The yaw angle of a test rig is read by an encoder standing beside the turning column. A round polyurethane belt, 2 mm thick, links them. Your part carries the belt on the encoder's shaft.

Heights are from the encoder's mounting face. Its shaft is 6 mm in diameter and ends at 20; from 10 to 20 it has a flat, 2.5 from the axis. The encoder's 20 mm pilot and the screw heads on its bracket reach up to 5, the heads coming within 12 of the axis. The belt runs at height 45, in a groove of the column where the belt's centre line has a diameter of 50. The axes are 99 apart.

The encoder must turn exactly once per turn of the column. There is free room to a radius of 60. Loads are only the light belt tension, and the axis must not feel any drag from run-out. Five a year.

One turn for one turn means that the belt's centre line must lie on 50 mm here too. The groove's floor is therefore at 24 mm radius, with a 1.1 mm groove radius for the 2 mm belt. The rim is 53 mm across and 6 mm thick, so it stands 0.5 mm above the belt and keeps it in.

The belt runs 25 mm above the shaft's end, so the pulley is a long one. A 16 mm hub carries the rim up, and the whole piece runs from height 7 to 48. It clears the encoder's pilot by 2 mm.

The 6 mm bore is reamed 15 mm deep and takes 13 mm of shaft. An M4 set screw at height 14 bears on the flat.

It is turned from 6061. Hub, rim, groove and bore come from one chucking, so the belt runs true.

CAD program (CadQuery, mm):

```python
"""Encoder pulley. z = 0 is the hub's lower end, 7 above the encoder's mounting face."""

import cadquery as cq

TOP = 200  # the rig's own height datum; the encoder's mounting face lies at TOP + 44
REAM_STOCK, REAM_ROOM = 0.2, 1  # a reamed hole is drilled so much smaller and deeper
LEAD = 0.5  # chamfer of the bore's mouth and of the outer edges of hub and rim
BELT_Z, BELT_D, BELT_PITCH_D = TOP + 89, 2, 50
GROOVE_R = 1.1  # of the belt's grooves
GROOVE_MID = BELT_PITCH_D / 2 - BELT_D / 2 + GROOVE_R  # radius at which the grooves' centre lies
ENCODER_SHAFT = 6
PULLEY_D, PULLEY_T, PULLEY_HUB, PULLEY_Z, PULLEY_BORE_H, PULLEY_SET_Z = 53, 6, 16, TOP + 51, 15, 7
PULLEY_H = BELT_Z + PULLEY_T / 2 - PULLEY_Z

PULLEY_PROFILE = [
    (PULLEY_HUB / 2 - LEAD, 0), (PULLEY_HUB / 2, LEAD), (PULLEY_HUB / 2, PULLEY_H - PULLEY_T), (PULLEY_D / 2 - LEAD, PULLEY_H - PULLEY_T),
    (PULLEY_D / 2, PULLEY_H - PULLEY_T + LEAD), (PULLEY_D / 2, PULLEY_H - LEAD), (PULLEY_D / 2 - LEAD, PULLEY_H)]

groove = (
    cq.Workplane("XZ")
    .pushPoints([(GROOVE_MID + PULLEY_T / 2, BELT_Z - PULLEY_Z)])
    .slot2D(PULLEY_T + 2 * GROOVE_R, 2 * GROOVE_R)
    .revolve(360, (0, 0), (0, 1))
)
set_screw_hole = cq.Workplane("YZ", origin=(0, 0, PULLEY_SET_Z)).circle(4 / 2).extrude(PULLEY_HUB / 2)

pulley = (
    cq.Workplane("XZ")
    .polyline([(0, 0), *PULLEY_PROFILE, (0, PULLEY_H)])
    .close()
    .revolve(360, (0, 0), (0, 1))
    .cut(groove)
    .faces("<Z").workplane(origin=(0, 0, 0))
    .hole(ENCODER_SHAFT - REAM_STOCK, PULLEY_BORE_H + REAM_ROOM)
    .faces("<Z").workplane(origin=(0, 0, 0))
    .hole(ENCODER_SHAFT, PULLEY_BORE_H)
    .faces("<Z").edges(cq.selectors.RadiusNthSelector(0))
    .chamfer(LEAD)
    .cut(set_screw_hole)
)

result = pulley
```
